A pulley is needed at the top of a stacker's moving mast, where a BL544 leaf chain turns over and comes down to the fork carriage. The chain's plates are 15 mm high and its two runs hang 116 mm apart, with up to 13 kN in each. A 7 mm sensor cable runs beside the chain and must travel exactly as far, in a plane 24 mm from the chain's on the mast's inner side.

The pulley turns on a bought double-row ball bearing, 72 mm outside and 30.2 wide, centred on the chain's plane. On the outer side, the bracket that holds the axle has its face 22 mm from that plane; a plate lies 75 mm above the axle. It turns slowly, indoors. Yearly need: 400.

The two runs add up to 26 kN on the bearing, so the chain's tread lies straight over it and the load doesn't tilt it. The runs' spacing puts the chain's middle at 58 mm radius, and with half of 15 mm taken off, the tread is 101 in diameter and 24 wide between flanges of 124. That leaves 14.5 mm of steel over the bearing.

The cable's groove is 109 in diameter, which brings the cable's middle to the same 58 mm, so cable and chain keep step. Everything is round, so the piece is turned from C45, which stands up to the chain's edges better than mild steel. The bearing goes in from the bracket's side against a 66 mm lip, and a circlip holds it. The circlip's groove needs a short nose, which ends 1 mm from the bracket.

The part in FreeCAD (millimetres):

```python
"""Sheave. z = 0 is the outer flange's face on the bracket's side; the chain's plane is at z = 17, and +z points to the mast's inner side."""

import FreeCAD as App
import Part
from FreeCAD import Vector

SHEAVE_R = 58


def turned(section):
    """Revolves a half section of (diameter, z) about Z."""
    points = [Vector(d / 2, 0, z) for d, z in section]
    face = Part.Face(Part.makePolygon(points + points[:1]))
    return face.revolve(Vector(0, 0, 0), Vector(0, 0, 1), 360)


tread, groove = 2 * SHEAVE_R - 15, 2 * SHEAVE_R - 7  # BL544 leaf chain, and the fork cable beside it
part = turned([(73, -4), (86, -4), (88, -3), (88, 0), (122, 0), (124, 1), (124, 5), (tread, 5), (tread, 29), (124, 29), (124, 37), (groove, 37), (groove, 45), (124, 45), (124, 48), (122, 49),
               (66, 49), (66, 32.2), (71.98, 32.2), (71.98, 2), (75, 2), (75, -0.65), (71.98, -0.65), (71.98, -3.5)])  # DIN 472 groove

result = part
Part.show(result)
```
